This shaft joins the two cranks of a walking toy robot, and the torso folds about it. The cranks must stand exactly opposite each other with no adjustment at assembly.

From the robot's middle, both cranks' outer faces are at 22.4 mm. The right crank's hub is 3.8 thick, the left one's 3.4, and both are plastic and pressed on last. The right crank has one peg for its leg, 4 mm from the axis; the left one has two holes for its leg's pin, 4 mm out on opposite sides. In between, the shaft passes greased plastic bearings of 3.1 mm bore: on the right at 12.5 to 15.3 and 15.6 to 18.3, on the left at 3.0 to 4.3 and 4.6 to 9.4. A loose gear of the same bore runs at 9.7 to 18.8 on the left.

The right crank is driven; the left one gets up to 0.083 N m through the shaft. Its leg can load it with 21 N, 23.7 from the middle. 100,000 a year, for indoor use.

The bearings ask for 3 mm, and the length is 2 × 22.4 = 44.8 mm. The left crank overhangs its bearing by 14.3 mm, so the shaft sees 21 × 14.3 = 300 N mm, about 113 MPa in a 3 mm round. Steel bears that easily, and it bends by less than a tenth of a millimetre.

Two flats at each end, 2.2 mm across and in line with each other, set the cranks. A crank also fits half a turn round, which does no harm: the left leg's pin goes into whichever hole is opposite the right crank's peg. The flats lie within the diameter, so bearings and gear still slide over them. Even a plain 2.2 mm round would see only 40 MPa from the torque. The flats are 3.8 and 3.4 long, and their shoulders stop each crank at its place.

At this volume I have it cold headed from wire: the die forms one pair of flats and the other is trimmed in line. The ends are chamfered 0.3, and nickel keeps off rust.

CAD program (OpenSCAD, mm):

```openscad
/* Crank shaft. The torso folds about it. The flats at its ends set the two cranks opposite each other.
z = 0 is the shaft's right end, 22.4 mm from the robot's middle, and z runs to the robot's left. */

$fn = 96;

eps = 0.01;

GAP = 0.3;  // end play between moulded faces
RUN = 0.2;
LEAD = 0.3;  // lead-in chamfer
HIP_SHAFT_D = 3.0;
HIP_SHAFT_FLATS = 2.2;
LIGHT_FACE = 1.5;
SHIFT_TRAVEL = 4.0;
SEAM = 22.8;  // each leg's halves meet in this plane
CRANK_X = SEAM - 0.4;
CRANK_FACE = 3.8;
SHIFT_GEAR_X = 9.7;
WHEEL_X = SHIFT_GEAR_X + LIGHT_FACE + SHIFT_TRAVEL + GAP;
SECOND_X = WHEEL_X + LIGHT_FACE + GAP;
DISC_BOSS_L = CRANK_X - SECOND_X - LIGHT_FACE - RUN;

module shaft(d, length) {
    rotate_extrude()
        polygon([
            [0, 0],
            [d / 2 - LEAD, 0],
            [d / 2, LEAD],
            [d / 2, length - LEAD],
            [d / 2 - LEAD, length],
            [0, length]
        ]);
}

module flats_cutter(d, flats, start, end) {
    for (way = [0, 1])
        mirror([0, way, 0])
            translate([-d, flats / 2, start])
                cube([2 * d, d - flats / 2, end - start]);
}

difference() {
    shaft(HIP_SHAFT_D, 2 * CRANK_X);
    flats_cutter(HIP_SHAFT_D, HIP_SHAFT_FLATS, -eps, CRANK_FACE);
    flats_cutter(HIP_SHAFT_D, HIP_SHAFT_FLATS, 2 * CRANK_X - DISC_BOSS_L, 2 * CRANK_X + eps);
}
```
